- This piece ties the tops of two side plates, 265 mm apart, and carries a wafer-frame rack by its two folding handles.
- Datum: centre of the rack, level with the plates' top edges.
- Each plate offers two 4.5 mm holes, 29 mm either side of centre and 6 mm down. M4 screws reach 9.5 mm past its inner face.
- Handles: 99 mm wide overall, 8 mm thick, legs 9 mm wide, reaching 57 mm from their axes. The axes run front to back, 33 mm left and right of centre and 4 mm down.
- Each leg turns on a 3 × 26 mm dowel pin, supported on both sides of the leg.
- Folded outward, the handles may not rise above the top edges.
- A cover sheet lies 13.5 mm down.
- Proof load: 200 N upward, shared by the four legs.
- Clean room, wet washing; 600 a year.

Folded handles have to vanish into a piece that also works as a beam, so I choose a tray: 109 mm wide and 12 mm deep, with a 3.5 mm floor and two 4.5 mm walls. The walls make it about eight times as stiff as a flat 3.5 mm sheet.

At 200 N the section just outside the pivot blocks carries 100 N × 89.5 mm. Over 338 mm³ that is 26 MPa, far below yield for 6061-T6.

Two inner blocks face the walls across 14.5 mm channels where the legs swing. Each pin presses into 3.5 mm of wall and 8 mm of block, so it is held on both sides of the leg. The holes are reamed 2.98 mm in line.

Four end blocks, 18 mm long, give room for M4 threads 12 mm deep. It is milled from plate. All channels run out at the ends, so the cutter passes through. The centre lane is cut to a 3 mm floor, 0.5 mm lower than the rest, so water gathers there. But the side plates close the ends, and with a closed floor the tray would hold wash water about 8.5 mm deep. So the lane has two 8 mm drain holes through its floor, 120 mm left and right of centre; they empty into the 1.5 mm gap above the cover sheet.

The model, in build123d:

```python
"""Bridge. Its underside is z = 0, so the plates' top edges are at z = 12."""

from build123d import *

WIDTH = 287
HEIGHT = 182
PLATE_T = 11
SPAN = WIDTH - 2 * PLATE_T
EDGE = 0.5  # chamfer on handled edges
THREAD_PITCH = {2.5: 0.45, 3: 0.5, 4: 0.7}
END_THREAD, END_DRILL = 12, 14.5  # depths in the bridge's ends
BRIDGE_W, BRIDGE_H, BRIDGE_WALL = 109, 12, 4.5
BRIDGE_FLOOR, LANE_FLOOR = 3.5, 3
BRIDGE_Z = HEIGHT - BRIDGE_H
BLOCK_Y, BLOCK_W, END_BLOCK_L, MID_BLOCK_L = (-29, 29), 13, 18, 86
LANE_W = 2 * BLOCK_Y[1] - BLOCK_W
DRAIN_D, DRAIN_X = 8, 120  # the side plates close the lane's ends
BRIDGE_SCREW = 4
HANDLE_T = 8
PIVOT_X, PIVOT_Z = 33, HEIGHT - HANDLE_T / 2
PIVOT_HOLE = 2.98


def tapped_ends(size, holes):
    """Blind threads in both ends of a cross member."""
    for side in (-1, 1):
        with Locations(*[Plane((side * SPAN / 2, y, z), z_dir=(side, 0, 0)) for y, z in holes]):
            Hole(size / 2, END_THREAD)
            Hole((size - THREAD_PITCH[size]) / 2, END_DRILL)


def bridge_lands():
    """The two walls, the two pivot blocks and the four screw blocks that stand on the bridge's floor."""
    with BuildSketch() as lands:
        with GridLocations(0, BRIDGE_W - BRIDGE_WALL, 1, 2):
            Rectangle(SPAN, BRIDGE_WALL)
        with Locations(*[(0, y) for y in BLOCK_Y]):
            Rectangle(MID_BLOCK_L, BLOCK_W)
            with GridLocations(SPAN - END_BLOCK_L, 0, 2, 1):
                Rectangle(END_BLOCK_L, BLOCK_W)
    return lands.sketch


with BuildPart() as bridge:
    with BuildSketch():
        Rectangle(SPAN, BRIDGE_W)
    extrude(amount=BRIDGE_FLOOR)
    extrude(bridge_lands(), amount=BRIDGE_H)
    with BuildSketch(Plane.XY.offset(LANE_FLOOR)):
        Rectangle(SPAN, LANE_W)
    extrude(amount=BRIDGE_H, mode=Mode.SUBTRACT)
    chamfer(bridge.edges().group_by(Axis.Z)[-1], EDGE)
    with BuildSketch(Plane.XZ), Locations((0, PIVOT_Z - BRIDGE_Z)), GridLocations(2 * PIVOT_X, 0, 2, 1):
        Circle(PIVOT_HOLE / 2)
    extrude(amount=BRIDGE_W / 2, both=True, mode=Mode.SUBTRACT)
    tapped_ends(BRIDGE_SCREW, [(y, BRIDGE_H / 2) for y in BLOCK_Y])
    # Drain holes through the lane's floor
    with GridLocations(2 * DRAIN_X, 0, 2, 1):
        Hole(DRAIN_D / 2)

result = bridge.part
```
